Each polycarbonate cup of a string-trick yo-yo needs a weight of 8 to 13 g, set as far out as possible and offered in several colours; 40,000 are needed a year. Heights run outward from the cup's shoulder, which spans 33.5 to 36.7 mm diameter: the 45.5 mm seat ends at +1.8 mm, a snap groove has a holding flank that starts at -0.2 mm, 30° to the axis, and a 46 mm floor from -0.63 to -1.03 mm, and the pocket below is 37 to 45.2 mm across and at least 5.5 mm deep. A cap with a 33.1 mm skirt must pass through the middle later, and a 1 m drop puts about 1,000 g on the piece.

Colour and weight together point to aluminium: 6061, turned from tube, anodised and dyed. The section holds 3.9 cm³, so it weighs 10.5 g.

A lip 1.8 mm thick reaches in to 33.5 mm, rests on the shoulder and lets the cap through. Behind it the bore opens to 37.6 mm, which clears the shoulder's wall and keeps most of the metal outside. The ring is 7 mm deep and ends 5.2 mm below the shoulder.

A smooth land of 45.58 mm, 0.08 mm tight, centres it. Below that a 45.98 mm bead snaps into the groove, stretching the seat by 0.48 / 45.5 = 1.05% on the way; a 20° lead-in eases it. The bead's 30° flank bears on the groove's and draws the lip down. There is no knurl, because it would start cracks in polycarbonate.

The drop pulls with 10.5 g × 1,000 g = 103 N. I estimate that the bead holds several times that, to be tested.

CAD program (OpenSCAD, mm):

```openscad
// Weight ring. The show face lies at z = 0, the ring below it.

$fn = 96;

SEAT_D = 45.5;
WELL_D = 33.5;
RING_FIT = 0.08;
CREST_L = 0.4;
LEAD_ANGLE = 20;
RING_D = SEAT_D + RING_FIT;
RING_BORE_R = 1.2;
RING_EDGE_R = 0.3;
RING_H = 7;  // depth and hollow back
RING_LIP = 1.8;
RING_RECESS_D = 37.6;
PILOT_D = 45;
RING_CHAMFER = 0.3;
RING_ROOT_R = 0.4;
LAND_L = 2;  // a smooth land centres it, the bead below holds it
BEAD_D = RING_D + 0.4;
BEAD_ANGLE = 30;

// The ring's outside from its land down to its pilot.
function bead() =
    let (
        top = -LAND_L - (BEAD_D - RING_D) / 2 / tan(BEAD_ANGLE),
        foot = top - CREST_L - (BEAD_D - PILOT_D) / 2 / tan(LEAD_ANGLE)
    )
    [[RING_D / 2, -LAND_L], [BEAD_D / 2, top], [BEAD_D / 2, top - CREST_L], [PILOT_D / 2, foot]];

// Quarter arc about c, from angle a to angle b.
function arc(c, r, a, b) =
    let (n = $fn / 4)
    [for (i = [0:n]) let (t = a + (b - a) * i / n) c + r * [cos(t), sin(t)]];

bore = [WELL_D / 2, 0];
edge = [RING_D / 2, 0];
root = [RING_RECESS_D / 2, -RING_LIP];
back = [
    [PILOT_D / 2, -RING_H + RING_CHAMFER],
    [PILOT_D / 2 - RING_CHAMFER, -RING_H],
    [RING_RECESS_D / 2 + RING_CHAMFER, -RING_H],
    [RING_RECESS_D / 2, -RING_H + RING_CHAMFER]
];

module ring() {
    rotate_extrude($fn = 360)
        polygon(concat(
            arc(edge + [-RING_EDGE_R, -RING_EDGE_R], RING_EDGE_R, 90, 0),
            bead(),
            back,
            arc(root + [-RING_ROOT_R, -RING_ROOT_R], RING_ROOT_R, 0, 90),
            [[WELL_D / 2, -RING_LIP]],
            arc(bore + [RING_BORE_R, -RING_BORE_R], RING_BORE_R, 180, 90)
        ));
}

ring();
```
